We need the wrist end of a forearm prosthesis' socket, 30 mm long and shaped for one wearer, for 150 wearers a year. It holds for good an oval aluminium ring of 41.4 by 56.4 mm and 17 mm height, whose top is level with the wrist's seam and whose side has four grooves, 2 mm wide and centred 3.4, 6.8, 10.2 and 13.6 mm below that seam; a boss 27.9 mm across hangs on the same axis to 24.6 mm below the seam and must stay clear, and a 45 by 60 mm cap closes the top. A hanging climber pulls with 1 kN and 50 N m through the ring, in sweat and rain, and everything has to pass a cuff of 65 by 80 mm.

Each wearer needs a different piece, so a tool would never pay; I print it in PA12 powder, in one with the rest of the wearer's socket, and paint it. The seat stays bare for epoxy.

The seat is 42 by 57 mm and 16.7 mm deep, which leaves a 0.3 mm glue gap all round. Pull alone puts about 1,000 N / (156 × 16.7 mm²) = 0.4 MPa on the bond. The 50 N m add up to 50,000 N mm / (1,760 mm² × 16.7 mm) = 1.7 MPa at the long sides, where 1,760 mm² is the section modulus of the ring's outline per mm of depth; that makes 2.1 MPa in all. Four grooves, 0.6 mm deep, face those of the ring, so the epoxy also keys the two together. Even if it came unstuck from the PA12, the ridges above the grooves, 6.3 mm high in all, would bear 2.1 × 16.7 / 6.3 = 5.6 MPa in shear, and PA12 stands over 20 MPa. A 2 mm ledge under the ring sets its height and takes any push; its opening of 38 by 53 mm clears the boss.

Outside, the oval narrows from 55 by 70 mm to 49.4 by 64.4 mm near the wrist, inside the cuff limit. The wall is 3 mm at the open end and 3.7 to 5.5 mm beside the ring, before the grooves and the rounded lip. The top stops 0.3 mm below the seam, so the cap doesn't land on it, and its lip is rounded to 1.5 mm.

Printed alone, the piece would end in a plain 3 mm edge, with nothing to pass the climber's 1 kN and 50 N m on to the forearm. In one print, the wall runs on without a joint. The program draws the wrist end; I ask the designer of the rest to start its wall from the open end's section, 55 by 70 mm outside and 49 by 64 mm inside, and I unite the two into one solid for the print. That section has 570 mm² and a section modulus of 7,500 mm³, so it bears 1,000 / 570 + 50,000 / 7,500 = 8.4 MPa, and PA12 stands over 40 MPa in tension.

The part in build123d (millimetres):

```python
"""Wrist end of the socket: z = 0 is its open end, and the wrist's seam lies at z = 30.

The rest of the wearer's socket runs on from the section at z = 0, and is printed in one with this end.
"""

from build123d import *

OVAL_W, OVAL_L, OVAL_END_R = 45, 60, 20
LAMINATE_H = 17
LAMINATE_INSET = 1.8
RIB_GROOVES = 4
RIB_PITCH = 3.4
RIB_GROOVE_W = 2
SOCKET_H, SOCKET_LIP_R, SOCKET_SEAM = 30, 1.5, 0.3
SOCKET_ROWS = ((0, 5), (15, 3.8), (SOCKET_H - SOCKET_SEAM, 2.2))
SOCKET_WALL, SOCKET_LEDGE, GLUE_GAP = 3, 2, 0.3
KEY_DEPTH = 0.6  # epoxy fills these grooves and those of the ring, and keys the two together


def oval(grow=0):
    """The wrist's outline of four arcs, long in y and grown all round."""
    end_y, gap = OVAL_L / 2 - OVAL_END_R, OVAL_W / 2 - OVAL_END_R
    side_x = (end_y ** 2 - gap ** 2) / (2 * gap)
    reach = (OVAL_END_R + grow) / (side_x + gap)
    x, y = side_x * reach, end_y * (1 + reach)
    with BuildSketch() as outline:
        with BuildLine():
            for s in (1, -1):
                ThreePointArc((s * x, -s * y), (s * (OVAL_W / 2 + grow), 0), (s * x, s * y))
                ThreePointArc((s * x, s * y), (0, s * (OVAL_L / 2 + grow)), (-s * x, s * y))
        make_face()
    return outline.sketch


seat, floor = GLUE_GAP - LAMINATE_INSET, SOCKET_H - LAMINATE_H
with BuildPart() as socket:
    loft([Plane.XY.offset(z) * oval(grow) for z, grow in SOCKET_ROWS])
    fillet(socket.edges().group_by(Axis.Z)[-1], SOCKET_LIP_R)
    extrude(Plane.XY.offset(floor) * oval(seat), amount=LAMINATE_H, mode=Mode.SUBTRACT)
    for k in range(1, RIB_GROOVES + 1):
        extrude(Plane.XY.offset(SOCKET_H - k * RIB_PITCH) * oval(seat + KEY_DEPTH), amount=RIB_GROOVE_W / 2, both=True, mode=Mode.SUBTRACT)
    room = ((0, SOCKET_ROWS[0][1] - SOCKET_WALL), (floor - 3 * SOCKET_LEDGE, SOCKET_ROWS[1][1] - SOCKET_WALL + 0.7),
            (floor - SOCKET_LEDGE, seat - SOCKET_LEDGE), (floor, seat - SOCKET_LEDGE))
    loft([Plane.XY.offset(z) * oval(grow) for z, grow in room], ruled=True, mode=Mode.SUBTRACT)

result = socket.part
```
